The blind end of a 16 mm air cylinder needs a closure that holds 10 bar and stops the piston.
- Datum: outer face, on which a 17 x 1 circlip bears. Lengths in mm, inward.
- Seat in the housing: diameter 17; a 30° cone begins at 4.6 and narrows to 16.6. Air comes in from the side between 4.6 and 7.9.
- Sealed in the seat by an O-ring 14 x 1.5.
- Piston: its face stops at 8.0 on an elastic ring, with up to 1.1 kN. An M5 nut, 8 across flats, and the rod's end stand 4.8 out of that face.
- Elastic ring: bore 10, pad 14.2 x 1.5, spigot 12 x 1.4, with a 12.6 x 0.6 bead at the spigot's tip.
- The nut and rod end must stay clear even with the pad squeezed flat.
- 3,000 pieces a year.

Since the nut stands out of the piston, the cover is a cup: a flat-bottomed pocket, 10 across, takes nut and rod end. A nut of 8 across flats measures 9.2 over its corners, so it enters freely.

The floor is 1.2 thick. The rod's end stops 3.2 from the outer face, which leaves 2.0 to the floor, more than the whole 1.5 pad. At 10 bar the floor sees about 0.75 × 1 × 5² / 1.2² = 13 MPa.

It is turned from 6061-T6 and anodised. The head is 16.96 across and 4.4 long, with a 2 wide O-ring groove and a land on each side of it. Behind it a 30° cone stops in the housing, and a 14.4 nose lets air flow round to the piston.

The pocket's mouth widens to 12 for the elastic ring's spigot, with a 12.8 groove into which the bead snaps. The ring rests on the nose's end and on the step between 12 and 10, so the blow goes straight into the cover.

CAD program (CadQuery, mm):

```python
"""Rear cover."""

import math
import cadquery as cq

STROKE = 80
BREAK = 0.2  # broken edges
LEAD = 0.3  # lead-ins, on the radius
LEAD_ANGLE = 30  # from the axis, wherever a seal or a bush goes in
FIT = 0.04  # comes off a shaft that slides in a reamed or bored hole
FLOAT = 0.2  # round a moulded piece, or where several tolerances add up
HOUSING_L = 118
SEAT_D = 17  # J7, the cover's seat in the housing
REAR_SEAT = 6.8
LAND, INNER_LAND = 1.3, 0.8  # on the piston, the flanks of its seal's groove; the outer one takes the cushion's blow
RING_SEAT = 0.6
CUP_GROOVE = 2.65
MAGNET_T = 2.5
CLIP_T = 1
CLIP_EDGE = 1.2
ORING_ROOT = 14.6
ORING_GROOVE = 2
ORING_LAND = 0.8  # between the groove and the cover's cone
COLLAR_D, NOSE_D = 15.8, 14.4  # air flows round the nose
COVER_LIP = 2.3
ROD_SEAL_ROOM = 3
ROD_BUSH_D = 12
ROD_BUSH_L = 4
NUT_POCKET_D, COVER_FLOOR = 10, 1.2
PAD_T = 1.5
SPIGOT_L = 1.4
BEAD_D, BEAD_L = 12.6, 0.6
COVER_IN = CLIP_EDGE + CLIP_T  # from each end of the housing to its cover
REAR_HEAD = REAR_SEAT - COVER_IN - FLOAT
ROD_BUSH_AT = COVER_LIP + ROD_SEAL_ROOM
FRONT_CUSHION_AT = ROD_BUSH_AT + ROD_BUSH_L
CUSHION_T = SPIGOT_L + PAD_T
SNAP_D, SNAP_W = BEAD_D + FLOAT, BEAD_L + FLOAT  # the bead's groove
HUB_L = (MAGNET_T + FLOAT) / 2
LANDS_L = LAND + CUP_GROOVE + INNER_LAND
HALF_L = LANDS_L + RING_SEAT + HUB_L
PISTON_Y = COVER_IN + FRONT_CUSHION_AT + CUSHION_T + STROKE  # its front face, retracted
PISTON_END = PISTON_Y + 2 * HALF_L
REAR_CUSHION_AT = HOUSING_L - COVER_IN - PISTON_END - CUSHION_T
REAR_COVER_L = REAR_CUSHION_AT + SPIGOT_L


def lead_length(rise=LEAD):
    return rise / math.tan(math.radians(LEAD_ANGLE))


def groove_at(head):
    """The middle of a cover's O-ring groove, from its outer face."""
    return head - ORING_LAND - ORING_GROOVE / 2


def turned(*corners):
    """A solid about z, from the (diameter, z) corners of its half section."""
    return (
        cq.Workplane("XZ")
        .polyline([(d / 2, z) for d, z in corners])
        .close()
        .revolve(360, (0, 0, 0), (0, 1, 0))
    )


def lead_in(d, rise=LEAD):
    """The shallow cone that leads a seal or a bush into a bore."""
    return turned((0, 0), (d + 2 * rise, 0), (d, -lead_length(rise)), (0, -lead_length(rise)))


def groove(root, start, width):
    """An outside groove about z."""
    return cq.Workplane("XY", origin=(0, 0, start)).circle(root).circle(root / 2).extrude(width)


def cover_body(head, length):
    """The cover's outside and the cushion's seat, without the pocket. z = 0 bears on the circlip; the cone behind the head stops in the housing."""
    d = SEAT_D - FIT
    collar = head + lead_length((d - COLLAR_D) / 2)
    snap = cq.Workplane("XY", origin=(0, 0, length - SPIGOT_L)).circle(SNAP_D / 2).extrude(SNAP_W)
    return (
        turned((0, 0), (d, 0), (d, head), (COLLAR_D, collar), (NOSE_D, collar), (NOSE_D, length), (0, length))
        .faces(">Z")
        .edges()
        .chamfer(BREAK)
        .cut(groove(ORING_ROOT, groove_at(head) - ORING_GROOVE / 2, ORING_GROOVE))
        # the cushion's seat
        .cut(cq.Workplane("XY", origin=(0, 0, length)).circle(ROD_BUSH_D / 2).extrude(-SPIGOT_L))
        .cut(lead_in(ROD_BUSH_D, BREAK).translate((0, 0, length)))
        .cut(snap)
    )


pocket = (
    cq.Workplane("XY", origin=(0, 0, COVER_FLOOR))
    .circle(NUT_POCKET_D / 2)
    .extrude(REAR_COVER_L - COVER_FLOOR)
)

result = cover_body(REAR_HEAD, REAR_COVER_L).cut(pocket)
```
